We need the piece that joins the two front legs to the barrel of a portable aircraft launcher. 30 a year, used outdoors.

Take the barrel's axis as datum.
- It is clamped between a head (100 mm round, with flats 84 mm apart at the sides and 92 mm apart above and below) in front and a gland (92 mm across) behind, by four M6 screws: two at ±19 mm, 34 mm above the axis, and two at ±35 mm, 17 mm below it.
- A bush of 50.1 mm passes through, centred 17 mm below the axis.
- The legs' tongues lie on its rear face, on M8 bolts at ±68 mm, level with the axis.
- A release line passes through a fairlead that needs a 10 mm hole, 48 mm to the right and 52 mm below.
- The aircraft's tail passes overhead: nothing above 46 mm.
- Its tail cone lies beneath, 58 mm below the axis in the middle and 75 mm below it at the fairlead.

Each leg pushes with about 250 N. Allow for a 50 N knock along the barrel at a leg's foot, 1.2 m from its bolt.

Every interface lies in one plane, so this is a flat plate, cut from 10 mm 6061-T6 sheet, tumbled and painted. It needs no bends and no machined faces.

The knock decides the thickness: 50 N × 1.2 m = 60 N·m at an ear. Through the bolt hole about 25 × 10 mm of metal is left, or 410 mm³, which gives roughly 150 MPa, taken all as bending, against a yield of about 275. The legs' 250 N matter little beside that.

The body is a 100 mm disc like the head, cut flat 46 mm above the axis to let the tail over. Tapered webs lead out to 30 mm round ears. A rounded lobe reaches down to the fairlead and leaves 6 mm round its hole.

The bush gets a 50.4 mm hole, the M6 screws 6.6 mm and the leg bolts 8.4 mm, so the stack goes together without reaming.

The part in CadQuery (millimetres):

```python
"""Yoke, drawn about the barrel's axis: X to the left, Y down, Z aft from the front face."""

import cadquery as cq

BARREL_Z = 178
RAM_DROP = 17
HEAD_D = 100
YOKE = (958, 968)
HEAD_TOP = 46  # height of the flat over which the tailplane passes
HEAD_SCREWS = [(side * x, z) for x, z in ((19, 34), (35, -17)) for side in (-1, 1)]
ROD_SEAL = (50, 7)
LEG_PIVOT = (68, 178)
SIDES = (-1, 1)  # right, left
LEG_EAR = (LEG_PIVOT[0], LEG_PIVOT[1] - BARREL_Z)
RELEASE_HOLE, FAIRLEAD_R, FAIRLEAD_D = (-48, -52), 11, 10

thickness = YOKE[1] - YOKE[0]
ears = [(side * LEG_EAR[0], -LEG_EAR[1]) for side in SIDES]

yoke = cq.Workplane("XY").circle(HEAD_D / 2).extrude(thickness)
yoke = yoke.union(cq.Workplane("XY").pushPoints(ears).circle(15).extrude(thickness))
for side in SIDES:
    web = (
        cq.Workplane("XY")
        .polyline([
            (side * 34, -36),
            (side * (LEG_EAR[0] + 8), -LEG_EAR[1] - 12),
            (side * (LEG_EAR[0] + 8), -LEG_EAR[1] + 12),
            (side * 34, 36),
            (side * 20, 0),
        ])
        .close()
        .extrude(thickness)
    )
    yoke = yoke.union(web)
yoke = yoke.union(
    cq.Workplane("XY")
    .center(RELEASE_HOLE[0], -RELEASE_HOLE[1] / 2)
    .slot2D(-RELEASE_HOLE[1] + 2 * FAIRLEAD_R, 2 * FAIRLEAD_R, 90)
    .extrude(thickness)
)
yoke = yoke.cut(
    cq.Workplane("XY").center(0, -HEAD_TOP - 5).rect(HEAD_D, 10).extrude(thickness)
)

result = (
    yoke.faces(">Z").workplane(origin=(0, 0, 0))
    .pushPoints([(0, RAM_DROP)]).hole(ROD_SEAL[0] + 2 * 0.2)
    .pushPoints(ears).hole(2 * 4.2)
    .pushPoints([(x, -z) for x, z in HEAD_SCREWS]).hole(2 * 3.3)
    .pushPoints([(RELEASE_HOLE[0], -RELEASE_HOLE[1])]).hole(FAIRLEAD_D)
)
```
